Give a light indoor robot grip on lino, short carpet and a 1 in 20 ramp. The tyre goes on a hard plastic rim 8 mm wide and 50.5 mm across, which has a ridge around its middle, 56 mm across and 2.4 wide. It should roll at 60 mm diameter, up to 2 mm more once fitted, because the deck's level depends on it. Pupils put it on by hand without glue or tools, and it must stay on when the robot is shoved sideways with 5 N. Each wheel carries about 1 N and pushes with about 0.2 N on the ramp. Two go in each kit, 20,000 a year.

With only 1 N on the wheel, grip has to come from a soft surface, and fitting by hand needs a rubber that stretches well. Silicone does both. It is compression moulded, parted in the middle plane, and stretched off the ring that forms its inner groove.

The bore is 49.4 mm, 2% under the rim, so the tyre holds by its own tension. The groove fits the ridge and keeps the tyre from sliding off sideways. To go on, it must stretch over the 56 mm ridge, about 13%, which is easy by hand. The bore's edges are bevelled to start it.

It is moulded 60 mm outside and should measure about 61 once stretched, inside the limit. The tread has 120 cross grooves, 0.6 wide and 0.4 deep, and the shoulders are rounded to 1.2 mm. Over the ridge 2.15 mm of rubber remains under the grooves.

CAD program (build123d, mm):

```python
"""Tyre."""

import math
from build123d import *

TYRE_D, WHEEL_W, TYRE_R = 60, 8, 1.2
RIBS, GROOVE_W, GROOVE_DEPTH = 120, 0.6, 0.4
RIM_D = 50.5
RIDGE_D, RIDGE_W, RIM_DRAFT = 56, 2.4, 1
TYRE_STRETCH = 1.1  # its bore is moulded 2% under the rim


def tan(degrees):
    return math.tan(math.radians(degrees))


def outline(corners):
    """A face through corners (x, y) or (x, y, radius)."""
    clockwise = sum(a[0] * b[1] - a[1] * b[0] for a, b in zip(corners, [*corners[1:], corners[0]])) < 0
    with BuildSketch(mode=Mode.PRIVATE) as face:
        Polygon(*[c[:2] for c in (corners[::-1] if clockwise else corners)], align=None)
        for x, y, radius in (c for c in corners if len(c) == 3 and c[2]):
            fillet(face.vertices().sort_by_distance((x, y, 0))[0], radius)
    return face.sketch.face()


def both_sides(half):
    """The corners of one side, then their mirror image about the x axis."""
    return half + [(c[0], -c[1], *c[2:]) for c in reversed(half)]


def rim_seat(under=0):
    """The rim's outer face from one side to the other, or a tyre's bore so far under it: radius, z."""
    edge, foot = RIM_D / 2, RIM_D / 2 + (WHEEL_W - RIDGE_W) / 2 * tan(RIM_DRAFT)
    lead_in = [(edge - under, WHEEL_W / 2 - under)] if under else []
    return both_sides([(edge, WHEEL_W / 2), *lead_in, (foot - under, RIDGE_W / 2), (RIDGE_D / 2 - under, RIDGE_W / 2)])


section = outline([*rim_seat(TYRE_STRETCH / 2), (TYRE_D / 2, -WHEEL_W / 2, TYRE_R), (TYRE_D / 2, WHEEL_W / 2, TYRE_R)])
with BuildPart() as tyre:
    with BuildSketch(Plane.XZ):
        add(section)
    revolve()
    with PolarLocations(TYRE_D / 2, RIBS, 180 / RIBS):
        Box(2 * GROOVE_DEPTH, GROOVE_W, WHEEL_W, mode=Mode.SUBTRACT)

result = tyre.part
```
